The rising table of a thicknesser: wood slides over it while two sprung rollers press from above. Datum: centre of the top, x along the feed.

- Wood up to 244 mm wide.
- Rollers at x ±50, up to 325 N each; a narrow board may run along one side.
- Four lifting nuts bear on the outsides at y ±127. Each has two M5 screws, at x ±104, z −9 and −19.
- Two stiffening angles, 244 mm long, lie across underneath at x ±50; a 192 mm guide strip goes on each side.
- A pointer is screwed (M4) to the end face at x −158, at y 134, z −14.
- Side plates at y ±145. At its lowest, the table has 30 mm between its top and the base.
- 4,000 a year.

A folded pan gives a smooth top, stiff edges and upright faces for the nuts from one blank, so I use 2 mm DC01, laser cut, bent and zinc plated. A casting would need facing and, unless it were aluminium, would weigh more.

All four edges turn down 26 mm, which leaves 4 mm over the base at the lowest setting. If a narrow board runs along one side, that side carries about 310 N at each roller, 54 mm in from the nuts' screws: 16.7 N m. The upright edge alone takes it at 74 MPa, without counting the top.

The bends at the ends have a 4 mm outer radius, so boards ride up on them and don't catch.

The sides stand at y ±127, where the nuts need them. The ends run on to y ±143, which gives the pointer a place beside the wood and stays 2 mm off the side plates. The sides stop short of the ends, so each corner has room to bend.

The model, in OpenSCAD:

```openscad
// Thicknessing table.

$fn = 96;

SHEET = 2;
BASE_X = 158;
HALF = 127;
BED_Z = 178;
BED_SKIRT = 26;
BED_EAR = [137, 143];
LEAD_X = 115;
NUT_Z = 154;
NUT_SCREWS = [[11, 5], [11, 15]];
HEIGHT_POINTER = [134, 164];

ear_x = BED_EAR[0];
ear_y = BED_EAR[1];
eps = 0.01;

// A rectangle from x = -half to half, its two top corners rounded to r.
module round_top(half, bottom, top, r) {
    hull() {
        for (side = [-1, 1])
            translate([side * (half - r), top - r]) circle(r);
        translate([-half, bottom]) square([2 * half, top - r - bottom]);
    }
}

// A sheet t thick with its top at z = 0, bent down at x = -half and half to an inside radius of t; y runs across it.
module folded(half, skirt, t, width) {
    rotate([90, 0, 0])
        linear_extrude(width, center = true)
            difference() {
                round_top(half, -skirt, 0, 2 * t);
                round_top(half - t, -skirt - eps, -t, t);
            }
}

module notches() {
    for (side = [-1, 1])
        translate([0, side * ear_y, 0])
            cube([2 * ear_x, 2 * (ear_y - HALF + 2.5 * SHEET), 3 * SHEET], center = true);
}

module skirts() {
    rotate([0, 0, 90]) folded(HALF, BED_SKIRT, SHEET, 2 * ear_x - 6);
}

module screw_holes() {
    for (side = [-1, 1], screw = NUT_SCREWS)
        translate([side * (LEAD_X - screw[0]), 0, NUT_Z + screw[1] - BED_Z])
            rotate([90, 0, 0])
                cylinder(h = 2 * (HALF + eps), r = 2.75, center = true);
}

module pointer_hole() {
    translate([-BASE_X - eps, HEIGHT_POINTER[0], HEIGHT_POINTER[1] - BED_Z])
        rotate([0, 90, 0])
            cylinder(h = SHEET + 2 * eps, r = 2.25);
}

module bed() {
    difference() {
        union() {
            difference() {
                folded(BASE_X, BED_SKIRT, SHEET, 2 * ear_y);
                notches();
            }
            skirts();
        }
        screw_holes();
        pointer_hole();
    }
}

bed();
```
